- Holds one half of a light beam that stops a conveyor when a part stands too high.
- Stands on the outer face of the conveyor's steel rail. Datum: the rail's mid-height.
- Beam axis: 219 mm above the datum.
- Rail: its top edge is at 50 mm, with an outside bend radius of 8 mm. A slot in its web reaches up to 10 mm and must stay open.
- Sensor: M18 × 1 thread, 12 mm long, with a 22 mm head on one side and a nut 24 mm across and 4 mm thick on the other.
- Load: a knock or cable pull of 20 N at the sensor. The beam must still meet its receiver about 0.6 m away.
- 300 a year.

A flat strip does this job: laser cut from S235, 36 × 221 × 4 mm, welded to the rail and coated with it.

Its foot starts at 14 mm, which leaves the slot 4 mm clear, and laps the rail by 36 mm, of which 28 mm lie flat. The hole is 18.4 mm for the M18 thread, with 16 mm of strip above its centre, more than the nut's 12 mm radius.

The free length above the rail's flat part is 177 mm. A 20 N push bends the strip by 20 × 177³ / (3 × 210,000 × 192) = 0.9 mm and stresses it to 37 MPa, so it springs back. Meanwhile the beam tilts by 20 × 177² / (2 × 210,000 × 192) = 0.0078 rad, which is 4.7 mm at the receiver 0.6 m away and still falls on its 18 mm face. Sheet of half the thickness would move eight times as far. With the 4 mm nut, 8 of the thread's 12 mm are used.

CAD program (CadQuery, mm):

```python
"""Sensor post. The origin is on the beam axis, 219 mm above the rail's mid-height; y points up."""

import cadquery as cq

BASE_BACK = 2090
CABINET_FLOOR = 840
EYE_HOLE = 18.4
ENTRY_EYE = (BASE_BACK + 60, CABINET_FLOOR - 20)
EYE_POST = 4
UPPER_BELT = (1075, 2660, 601, 7)

low, high = UPPER_BELT[2] + 14 - ENTRY_EYE[1], 16
post = (
    cq.Workplane("XY", origin=(0, low, 0))
    .box(36, high - low, EYE_POST, centered=(True, False, False))
    .edges("|Z")
    .fillet(5)
    .faces(">Z")
    .workplane(origin=(0, 0, 0))
    .hole(EYE_HOLE)
)

result = post
```
